- Base of a small four-rotor camera drone; it carries motors, boards and posts. Datum: midway between the motors, nose toward -y.
- Motors at (±58, ±45), each on four M2 screws on a 12 mm circle, in line with x and y. Under each, a 4 mm clip turns with the shaft, which reaches 1.6 mm down.
- Posts on M2.5 screws at (±12.5, -43.5) and (±14.5, 56).
- Boards on M2 screws, 20 x 20 mm, centred at (0, -1) and (0, 38). The first board is 35.4 mm wide, and a 16 mm battery strap passes round it and the plate.
- A 2.5 mm antenna rod crosses the underside at y = -66.5, tied at x = ±9; its cable rises in the middle.
- Each motor lifts 4.2 N. Falls on to grass are normal.
- The maker keeps no carbon sheet.
- 300 a year.

With no carbon sheet to hand, I rout the plate from 4 mm glass-epoxy laminate (G10 or FR4), which is strong and insulates the boards. It needs a carbide cutter and dust extraction.

The arms are 7.5 mm wide. A thrust of 4.2 N over 52 mm gives 0.22 N m, and a section modulus of 20 mm³ makes that 11 MPa even without the braces. Braces 6 mm wide tie the motor pads in pairs across front and rear, and the triangles between are cut out to save mass.

Falls load the arms far harder, and they decide the sheet. The craft weighs 277 g with its battery; dropped 2 m on to one motor, on turf that gives 30 mm, it lands with about 180 N. Even if the brace takes half, the arm sees 90 N x 52 mm / 20 mm³ = 234 MPa. Phenolic laminate breaks near 120 MPa; glass-epoxy stands about 350 MPa along its weave, insulates as well and weighs a third more, which adds 12 g to the plate. The arms run 35° off the weave, though, where the sheet stands only some 200 MPa, so by this sum an arm can still break. The 30 mm is my estimate, so drop a finished craft on one motor before the batch is cut; if an arm cracks, make the arms 10 mm wide, which brings the 234 MPa down to 176 MPa.

A 5.5 mm hole under each motor leaves the turning clip 0.75 mm all round. The waist is 38 mm wide, so the strap bears on the plate and not on the 35.4 mm board.

The antenna lies in a groove 3 mm wide and 2 mm deep, which leaves 2 mm of plate above it; a slot lets the cable up. The plate is routed underside up, so groove and outline share one set-up. No inside corner is tighter than 1.8 mm, so a 3 mm cutter reaches them all.

The model, in CadQuery:

```python
"""Bottom plate."""

from math import atan2, cos, degrees, radians, tan
import cadquery as cq

M2_CLEAR = 2.2
M25_CLEAR = 2.7
MOTOR_X, MOTOR_Y = 58, 45
BOTTOM_T = 4  # glass-epoxy laminate: phenolic would break in a fall
BODY_HALF, NOSE_HALF, TAIL_HALF = 15.5, 14, 18
WAIST_HALF = 19  # wider than the boards, so that the strap bears on the plate
NOSE_Y, CHEEK_Y, TAIL_Y = -76, -66, 62
ARM_W, ARM_ROOT_Y, BRACE_W = 7.5, 4, 6
ARM_ANGLE = degrees(atan2(MOTOR_Y - ARM_ROOT_Y, MOTOR_X))
PAD_REACH, PAD_R = 11.3, 5
FRONT_POST, REAR_POST = (12.5, -43.5), (14.5, 56)
POSTS = [(side * x, y) for x, y in (FRONT_POST, REAR_POST) for side in (-1, 1)]
MOTOR_PCD = 12
CLIP_RELIEF = 5.5
STACK_Y, VTX_Y, STACK_PITCH = -1, 38, 20  # 20 x 20 flight stack pattern
BELLY_WINDOWS = [(-29, 16, 22), (STACK_Y, 12, 14), (VTX_Y, 12, 22)]  # y, width, length
COAX_SLOT = (-58.5, 5, 21)  # y, width, length
DIPOLE_Y, DIPOLE_GROOVE_W, DIPOLE_GROOVE_H = -66.5, 3, 2  # groove under the nose
DIPOLE_TIE_X, DIPOLE_TIE_Y, DIPOLE_TIE_SLOT = 9, -62, 2.6
ROTORS = [("front right", -MOTOR_X, -MOTOR_Y, -1, 10), ("front left", MOTOR_X, -MOTOR_Y, 1, 93),
          ("rear left", MOTOR_X, MOTOR_Y, -1, 41), ("rear right", -MOTOR_X, MOTOR_Y, 1, 114)]


def outline(corners):
    """A closed flat wire through corners (x, y, radius)."""
    wire = cq.Wire.makePolygon([cq.Vector(x, y, 0) for x, y, _ in corners], close=True)
    for x, y, radius in corners:
        if radius:
            corner = min(wire.Vertices(), key=lambda v: (v.Center() - cq.Vector(x, y, 0)).Length)
            wire = wire.fillet2D(radius, [corner])
    return wire


def symmetric(half):
    return half + [(-x, y, r) for x, y, r in reversed(half) if x]


def flipped(corners, sx=1, sy=1):
    return [(sx * x, sy * y, r) for x, y, r in corners]


def arm_edge(x, side):
    """The y of a rear arm's edge: side 1 is toward its brace."""
    return ARM_ROOT_Y + x * tan(radians(ARM_ANGLE)) + side * ARM_W / 2 / cos(radians(ARM_ANGLE))


def stack_holes(y=0):
    return [(sx * STACK_PITCH / 2, y + sy * STACK_PITCH / 2) for sx in (-1, 1) for sy in (-1, 1)]


def motor_holes():
    return [(x + dx * MOTOR_PCD / 2, y + dy * MOTOR_PCD / 2) for _, x, y, _, _ in ROTORS for dx, dy in ((1, 0), (0, 1), (-1, 0), (0, -1))]


brace_y = MOTOR_Y + BRACE_W
neck_x = MOTOR_X - 8
limb = [(WAIST_HALF, arm_edge(WAIST_HALF, -1), 6), (neck_x, arm_edge(neck_x, -1), 8), (MOTOR_X + 1, MOTOR_Y - PAD_REACH + 1, PAD_R),
        (MOTOR_X + PAD_REACH, MOTOR_Y, PAD_R), (MOTOR_X, MOTOR_Y + PAD_REACH, PAD_R), (MOTOR_X - PAD_REACH + BRACE_W, brace_y, 5.5)]
nose = [(0, NOSE_Y, 8), (NOSE_HALF, CHEEK_Y, 4), (NOSE_HALF, -brace_y, 6.5)]
tail = [(TAIL_HALF, brace_y, 3), (TAIL_HALF, TAIL_Y, 4)]
apex_x = (MOTOR_Y - arm_edge(0, 1)) / tan(radians(ARM_ANGLE))
truss = [(BODY_HALF, MOTOR_Y, 4), (apex_x, MOTOR_Y, 1.8), (BODY_HALF, arm_edge(BODY_HALF, 1), 2.5)]

profile = [outline(symmetric(nose + flipped(limb, sy=-1)[::-1] + limb + tail))]
profile += [outline(flipped(truss, sx, sy)) for sx in (-1, 1) for sy in (-1, 1)]
plate = cq.Workplane("XY").newObject(profile).toPending().extrude(BOTTOM_T)

for y, width, length in [*BELLY_WINDOWS, COAX_SLOT]:
    window = cq.Workplane("XY").center(0, y).rect(width, length).extrude(BOTTOM_T).edges("|Z").fillet(2)
    plate = plate.cut(window)

plate = (
    plate.faces(">Z").workplane(origin=(0, 0, 0))
    .pushPoints([(-DIPOLE_TIE_X, DIPOLE_TIE_Y), (DIPOLE_TIE_X, DIPOLE_TIE_Y)]).hole(DIPOLE_TIE_SLOT)
    .pushPoints([*motor_holes(), *stack_holes(STACK_Y), *stack_holes(VTX_Y)]).hole(M2_CLEAR)
    .pushPoints(POSTS).hole(M25_CLEAR)
    .rarray(2 * MOTOR_X, 2 * MOTOR_Y, 2, 2).hole(CLIP_RELIEF)
)

groove = (
    cq.Workplane("XY", origin=(0, DIPOLE_Y, 0))
    .box(4 * NOSE_HALF, DIPOLE_GROOVE_W, DIPOLE_GROOVE_H, centered=(True, True, False))
)

result = plate.cut(groove)
```
